When a breaker is changed, bars of up to 58 V are lowered to 1.3 mm above an earthed metal deck, at y 328 to 332; this layer keeps them from touching it. With x from the shelf's centre and y from its rear, it must clear six posts, 20 mm across corners, at (−164, 283), (−164, 220), (−164, 130), (−135, 130), (−50, 130) and (−50, 283). Hooks 1 mm thick and 15 mm long in y stand at x −122, −13.5, 95 and 203.5, centred on y 97, 202 and 307. A bare earth bar, 100 x 18 mm, centres on (102, 172). Catch openings start at y 334.2, and the deck's side folds at x ±215; at the rear its flat begins at y 66. Cable clips are stuck on top. Indoor air; 2,000 a year.

Self-adhesive polycarbonate film, 0.5 mm thick and of flame-retardant grade, insulates the deck and still leaves 0.8 mm under a lowered bar. It needs no fasteners, and the clips stick to it.

The sheet covers x −210 to 198 and y 67 to 334. It stops short of the catch openings in front and of the row of hooks at x 203.5, so only nine hooks need slots. These are 24 x 5 mm, wide enough to lay the film by hand. The post holes are 21 mm, 0.5 mm clear of the corners, and a 104 x 22 mm window leaves the earth bar on bare metal.

One stroke of a steel-rule die cuts it. The outer corners and the window have a 5 mm radius, which such a blade bends to easily.

The part in CadQuery (millimetres):

```python
"""Liner."""

import cadquery as cq

W = 440
T = 1.0
FLANGE = 16  # at both ends of the body
MOUTH = W / 2 - FLANGE
MODULE_W = 106.5
BAY_PITCH = MODULE_W + 1 + T
PARTITIONS_X = [MOUTH - T / 2 - i * BAY_PITCH for i in range(4)]
TABS_Y = (100, 205, 310)
HOOK_REACH = 6
LINK_X = -164
BUS_X = -50
SHUNT_Y = 130
SHUNT_L = 85
CONTACTOR_L = 90
FRONT_POSTS_Y = 283
EARTH_X = [62 + 20 * i for i in range(5)]
EARTH_Y = 172
LINER_X, LINER_Y, LINER_T, LINER_R = (-210, 198), (67, 334), 0.5, 5  # insulating film on the deck
LINER_HOLE, LINER_SLOT, LINER_WINDOW = 21, (24, 5), (104, 22)  # round the posts, the hooks and the earth bar
JOINTS_XY = [(LINK_X, FRONT_POSTS_Y), (LINK_X, SHUNT_Y + CONTACTOR_L), (LINK_X, SHUNT_Y), (BUS_X - SHUNT_L, SHUNT_Y), (BUS_X, SHUNT_Y), (BUS_X, FRONT_POSTS_Y)]
HOOKS_XY = [(x, y - HOOK_REACH / 2) for x in PARTITIONS_X[1:] for y in TABS_Y]

window = (
    cq.Workplane("XY", origin=(EARTH_X[2], EARTH_Y, 0))
    .rect(*LINER_WINDOW)
    .extrude(LINER_T)
    .edges("|Z")
    .fillet(LINER_R)
)

liner = (
    cq.Workplane("XY", origin=(sum(LINER_X) / 2, sum(LINER_Y) / 2, 0))
    .rect(LINER_X[1] - LINER_X[0], LINER_Y[1] - LINER_Y[0])
    .extrude(LINER_T)
    .edges("|Z")
    .fillet(LINER_R)
    .cut(window)
    .copyWorkplane(cq.Workplane("XY"))
    .pushPoints(JOINTS_XY)
    .circle(LINER_HOLE / 2)
    .cutBlind(LINER_T)
    .pushPoints(HOOKS_XY)
    .slot2D(*LINER_SLOT, 90)
    .cutBlind(LINER_T)
)

result = liner
```
